A pool robot is slightly too heavy in water on its cable side. Add 1.4 to 1.5 N of net lift there, centred about 82 mm from the robot's middle across its travel.

The piece hangs under a flat plastic strip whose underside is 190 mm above the floor and 71 mm wide. Baskets on either side leave 108 mm between them. Along the strip, the room runs from 45 to 150 mm from the middle. The pump's stream passes below 150 mm height, so stay above that.

The piece is under chlorinated water to 2.5 m for hours and must not soak it up. The lift may need a small correction once the first robots are weighed. 10,000 a year.

Closed-cell foam sawn from a bar needs no mould. A slice of a 90 × 70 mm bar, 25 mm thick, gives 90 × 70 × 25 = 158 cm³. That displaces 1.55 N of water and leaves about 1.4 to 1.5 N after the foam's own weight.

Closed cells keep the water out; an open foam would fill and lose its lift. The foam must be rigid too: at 2.5 m the water adds 25 kPa to the air's 101 kPa, which can squeeze a soft foam to 101 / 126 = 80% of its volume and take 0.3 N of the lift. Rigid PVC foam of 60 kg/m³ hardly gives at that pressure; the pad then weighs 0.09 N and leaves 1.45 N. The 90 mm side lies across the 108 mm gap and leaves 9 mm to each basket. The flat top meets the strip over its full 71 mm width, which gives glue a good face. The pad ends 165 mm above the floor, 15 mm clear of the stream. If a weighed robot needs another value, only the saw's stop changes.

The part in FreeCAD (millimetres):

```python
"""Trim pad. z = 0 is its top, which is glued to the strip 190 above the floor; x runs along the robot's travel, and the origin lies 82 from the robot's middle, on the cable side."""

import FreeCAD as App
import Part
from FreeCAD import Vector

TRIM_BAR = (90, 70)
TRIM_PAD = (82, 25)

height = TRIM_PAD[1]

w, l = TRIM_BAR
foam = Part.makeBox(w, l, height, Vector(-w / 2, -l / 2, -height))

result = foam
Part.show(result)
```
